The video antenna of a small quadcopter screws onto an SMA socket at the tail, and this part carries that socket. It sits on two knurled aluminium spacers, 5 mm across, at x = ±6.8 and y = 64.7 mm from the frame's centre, between plates 20 mm apart that end in two points at y = 71. Between the points each plate has a notch forward to y = 65.7, 13.6 mm wide at its mouth and 6.4 mm at its floor. It must slide on by hand and then stay down with no other fastening. A circuit board reaches back to y = 60.6. The socket is 20 mm long with a 6.35 mm thread and an 8 mm hexagon; it goes in from below the tail, points 35° upward to the rear, and must not turn while the antenna is screwed on. Crashes knock the holder with 100 N. The yearly need is 300; rubbery plastics cannot be printed.

A soft part could stretch over the spacers, but only stiff plastic can be printed, so the grip has to be sprung. In PA12 powder each sleeve gets two functions. A closed collar with a 5.3 mm bore slips on and takes the knocks. Below it, a T-slot frees two jaws, 3 mm high, whose 4.9 mm bore presses on the knurl. That bore is held to −0.13/+0.08 mm, so every print is gauged.

The sleeves are 7.6 mm across, which leaves 0.3 mm to the circuit board. Struts lead from them past the plates' end to an 18 mm barrel at 35°. The socket seats on a 2 mm wall inside, in an 8.4 mm hexagonal pocket that stops it turning; a 13 mm bore in front gives it room to swing in. Under the 100 N knock I expect local yielding at the collars but no break, which a test must confirm.

The part in build123d (millimetres):

```python
"""Antenna holder. A sloping barrel for the video antenna's socket, on two sleeves."""

import math
from build123d import *

TAIL_POST = (6.8, 64.7)
POST_D = 5
SLIP_BORE, BORE_MOUTH = POST_D + 0.3, POST_D + 0.7  # slides over the knurl as printed, and its lead-in
SLEEVE_D, SLEEVE_H, SLEEVE_EDGE, SLEEVE_BLEND = 7.6, 8, 0.5, 1
JAW_BORE, JAW_H, JAW_SLOT, JAW_TURN = POST_D - 0.1, 3, 1, 30
COLLAR_SHIFT = 0.15  # of the collar's bore toward the jaws, so that the standoff does not bind in it as they spread
BARREL_D, BARREL_L, BARREL_SLOPE, BARREL_EDGE = 18, 13, 35, 0.6
BARREL_FOOT = (74.2, 6)  # y and z of the middle of its front face
SMA_HOLE = 6.7  # standard SMA bulkhead socket, 1/4-36, 6.35 across
SMA_WALL, SMA_WALL_AT = 2, 10  # a socket 20 long goes in from below the tail, and its lead has room to bend
FLANGE_AF, FLANGE_L = 8.4, 2  # keys the socket's hexagon of 8 while the antenna is screwed on
BARREL_BORE = 13  # room for the socket to swing in at the front, and for an 8 mm box spanner on its nut at the rear
STRUT_PLAN = [(6.4, 64.7, 0), (10.5, 65.4, 0), (8.8, 73, 20), (7.4, 78, 0), (5.6, 78, 0), (6.4, 72, 10)]
STRUT_SIDE = [(60, 0, 0), (73.4, 0, 4), (78, 3.8, 0), (78, SLEEVE_H, 0), (60, SLEEVE_H, 0)]
UP = (Align.CENTER, Align.CENTER, Align.MIN)


def profile(corners):
    """A face through corners (x, y, radius)."""
    with BuildSketch(mode=Mode.PRIVATE) as sketch:
        Polygon(*[c[:2] for c in corners], align=None)
        for x, y, radius in corners:
            if radius:
                fillet(sketch.vertices().sort_by_distance((x, y, 0))[0], radius)
    return sketch.sketch


slope = math.radians(BARREL_SLOPE)
foot = Plane((0, *BARREL_FOOT), x_dir=(1, 0, 0), z_dir=(0, math.cos(slope), math.sin(slope)))
with BuildPart() as holder:
    # One sleeve with its strut
    with BuildSketch() as plan:
        with Locations(TAIL_POST):
            Circle(SLEEVE_D / 2)
        add(profile(STRUT_PLAN))
        fillet(plan.vertices().sort_by_distance(Vector(TAIL_POST) + (0, SLEEVE_D / 2))[0], SLEEVE_BLEND)
    extrude(amount=SLEEVE_H)
    extrude(Plane.YZ * profile(STRUT_SIDE), BARREL_D, dir=(1, 0, 0), mode=Mode.INTERSECT)
    fillet(holder.edges().filter_by(Axis.Z, reverse=True).filter_by(Axis.X, reverse=True), SLEEVE_EDGE)
    with Locations(Location(TAIL_POST, (180, 0, 0))):
        CounterSinkHole(JAW_BORE / 2, BORE_MOUTH / 2, SLEEVE_H, counter_sink_angle=60)
    with Locations(Location((*TAIL_POST, JAW_H), (0, 0, JAW_TURN))):
        with Locations((-COLLAR_SHIFT, 0)):
            Cylinder(SLIP_BORE / 2, SLEEVE_H, align=UP, mode=Mode.SUBTRACT)
        Box(SLEEVE_D, 2 * SLEEVE_D, JAW_SLOT, align=(Align.MAX, Align.CENTER, Align.MIN), mode=Mode.SUBTRACT)
        with Locations((0, 0, JAW_SLOT / 2)):  # the slot ends round at the jaws' roots
            Cylinder(JAW_SLOT / 2, 2 * SLEEVE_D, rotation=(90, 0, 0), mode=Mode.SUBTRACT)
        Box(SLEEVE_D, JAW_SLOT, JAW_H, align=(Align.MAX, Align.CENTER, Align.MAX), mode=Mode.SUBTRACT)
    mirror(about=Plane.YZ)
    with Locations(foot):
        Cylinder(BARREL_D / 2, BARREL_L, align=UP)
    fillet(holder.edges().filter_by(GeomType.CIRCLE).sort_by(Axis.Y)[-1], BARREL_EDGE)
    # The socket comes in from the front, and its nut from the rear
    with Locations(foot):
        Cylinder(BARREL_BORE / 2, SMA_WALL_AT - FLANGE_L, align=UP, mode=Mode.SUBTRACT)
        Cylinder(SMA_HOLE / 2, BARREL_L, align=UP, mode=Mode.SUBTRACT)
    with BuildSketch(foot.offset(SMA_WALL_AT)):
        RegularPolygon(FLANGE_AF / 2, 6, major_radius=False, rotation=30)
    extrude(amount=-FLANGE_L, mode=Mode.SUBTRACT)
    with Locations(foot.offset(SMA_WALL_AT + SMA_WALL)):
        Cylinder(BARREL_BORE / 2, BARREL_L, align=UP, mode=Mode.SUBTRACT)

result = holder.part
```
